The contact arms of a 40.5 kV breaker are copper tubes, 45 mm across, with only 255 mm of air between phases. Each needs an insulating cover, 3,600 a year. From the pole's end face the arm runs 391 mm at 45 mm diameter, up to a shoulder of 54 mm, which the cover must not overtop. A soft cap, moulded to suit the cover, closes the joint at the pole and covers the first 73 mm of arm. The arm may reach 105 °C. The cover must stay in place without glue and is pushed on from the free end before the shoulder is fitted.

Silicone stands the heat, insulates and stretches, so a cool sleeve holds itself. Its bore is 44.2 mm, 0.8 mm under the arm, and it grips over its whole length. Hot, it lets go: silicone grows by about 0.03% per kelvin, so from 20 to 105 °C the free bore reaches 45.3 mm, and the arm only 45.1 mm. Only the shoulder and the pole's face then stop the sleeve, and it can creep between them: as drawn, it does not stay in place as it must. The bore must come down to 43 mm, which at 105 °C is 44.1 mm and still grips. The outside must then be 51 mm, which on the arm comes to the same 52.7 mm as below, and hot to no more than 53.3 mm.

The outside is 52 mm, a wall of 3.9 mm. Stretched on the arm it grows to about 52.7 mm, at 105 °C to about 53.3 mm, and stays below the 54 mm shoulder.

It is 383 mm long. One end meets the shoulder; the other stops 8 mm short of the pole's face, where the cap covers the gap, so a small error in length does no harm. At 105 °C the sleeve grows about 9 mm more than the arm, fills the gap and presses lightly on the pole's face. As it cools it may draw back from the shoulder and leave up to 8 mm of arm bare there, beside the contact, which is bare too. The 43 mm bore holds all but the sleeve's ends against this.

With one section from end to end, no mould is needed. The sleeve is cut to length from extruded tube.

CAD program (FreeCAD, mm):

```python
"""Arm sleeve."""

import FreeCAD as App
import Part
from FreeCAD import Vector

STRETCH = 0.8
ARM_D = 45
SLEEVE_D = 52
SLEEVE_X = (170, 553)

outer = SLEEVE_D
inner = ARM_D - STRETCH
long = SLEEVE_X[1] - SLEEVE_X[0]

sleeve = Part.makeCylinder(outer / 2, long)
bore = Part.makeCylinder(inner / 2, long + 2, Vector(0, 0, -1))

result = sleeve.cut(bore)
Part.show(result)
```
